- One slope of a shingled roof on a 1:87 farmhouse, pitched at 53.2 degrees.
- Datum: ridge line at the underside, mid-length. X along the ridge, S down the slope.
- It rests on two gables, inner faces at X ±63 and outer faces at ±65, and meets the opposite slope on the upright plane through the ridge.
- It also rests on a long wall. The wall's inner top edge lies at S = 64, 0.4 mm below the underside. A tab 5 mm wide stands behind that edge at X = 20.
- It must stay put, unheld, while the builder fixes it.
- Skylight from below at X = 43, S = 9: body 5.36 x 7.26 mm, the longer side down the slope; flange 8.2 x 10.1 mm.
- Room: X ±75, and 50 mm sideways from the ridge.
- A finger presses anywhere with 10 N.
- No paint; indoors; 10,000 a year.

On a 53 degree pitch a loose panel slides. Three stops, each 12 mm long and 1.5 mm deep, hang under the slope and hook 1.1 mm behind the long wall's inner edge. They sit at X = 0 and ±50, clear of the tab. Two ribs drop in behind the gables with 0.25 mm a side and centre the slope.

The panel measures 133 x 69 mm on its underside, so it overhangs each gable by 1.5 mm. It is 1.3 mm thick below the shingles. A strip 64 mm long and 32 mm wide under 10 N sees 160 / (32 x 1.3² / 6) = 18 MPa, and HIPS yields near 26.

It is injection moulded in pale grey. The 31 courses are shallow steps of 0.25 mm that draw straight out. The ridge edge is bevelled to meet its partner upright. The skylight's opening is 5.6 x 7.5 mm at the underside.

The gate is on the eave's edge, where the builder must trim it neatly.

The model, in CadQuery:

```python
"""Left roof."""

from math import atan, cos, degrees, radians, sin, tan
import cadquery as cq

width, length = 80, 130
eave = 53
ridge = 106.5
rise = (ridge - eave) / (width / 2)
pitch = degrees(atan(rise))
pitch_sin, pitch_cos = sin(radians(pitch)), cos(radians(pitch))
wall = 2
land = 0.5  # blunt tip of each mitre; the long walls' tips cover the gables' ends
long_play = 0.25
wall_top = eave + (wall - land) * rise
draft = 1
rib_width = 0.9
rib_height = 1.5
trim_height = 0.6
roof, slope, verge = 1.3, 69, 1.5
roof_length = length + 2 * verge
ridge_seam = 1.6  # height of the mitre between the slopes
crest = (ridge_seam * pitch_sin, ridge_seam * pitch_cos)
courses, shingles = 31, 32
shingle_step, shingle_gap, shingle_flank = 0.25, 0.55, 15
stops, stop_length, stop_spacing = 3, 12, 50  # under each slope, against sliding down its pitch
eave_stop = (width / 2 - wall) * pitch_cos + (ridge - wall_top) * pitch_sin  # down the slope to the long wall's inner top edge
skylight = (5.6, 7.5)
skylight_at = (43, -9)  # along the ridge and down the slope


def spaced(count, step):
    return [(i - (count - 1) / 2) * step for i in range(count)]


def sunk(size, places, top, depth, angle=draft):
    """Rectangular blocks that hang from a level and narrow downward: ribs, flanges and openings."""
    return cq.Workplane("XY").workplane(offset=top).pushPoints(places).rect(*size).extrude(-depth, taper=angle)


def openings(size, places, back=-wall):
    """Openings through a panel and its trim. They have their size at the panel's back and narrow outward, like their inserts."""
    return (
        cq.Workplane("XY")
        .workplane(offset=back)
        .pushPoints(places)
        .rect(*size)
        .extrude(wall + 2 * trim_height, taper=draft)
    )


def roof_slope():
    """A shingled slope. Its underside is at Z = 0 and meets the other's at Y = 0."""
    shoulder = (crest[0] - land * pitch_cos, crest[1] + land * pitch_sin)
    course, shingle = (slope + shoulder[0]) / courses, roof_length / shingles
    butts = [k * course - slope for k in range(courses)]
    lean = shingle_step * tan(radians(shingle_flank))
    steps = [point for y in reversed(butts) for point in ((y + lean, roof + shingle_step), (y, roof))]
    gap = sunk((shingle_gap, course + lean), [(0, course / 2 - lean)], roof + 1.1 * shingle_step, shingle_step, shingle_flank).val()
    gaps = (
        cq.Workplane("XY")
        .pushPoints([(x, y) for k, y in enumerate(butts) for x in spaced(shingles - 1 + k % 2, shingle)])
        .eachpoint(lambda place: gap.moved(place))
    )
    reach, middle = length / 2 - wall - long_play - rib_width / 2, -width / 4 / pitch_cos
    stop_places = [(x, rib_width / 2 - eave_stop) for x in spaced(stops, stop_spacing)]
    return (
        cq.Workplane("YZ")
        .polyline([(-slope, 0), (0, 0), crest, shoulder, *steps])
        .close()
        .extrude(roof_length / 2, both=True)
        .cut(gaps)
        .union(sunk((rib_width, slope - 10 * wall), [(-reach, middle), (reach, middle)], 0, rib_height))  # ribs behind the gables
        .union(sunk((stop_length, rib_width), stop_places, 0, rib_height))  # stops that hook behind the long wall's top
    )


result = roof_slope().cut(openings(skylight, [skylight_at], back=0))
```
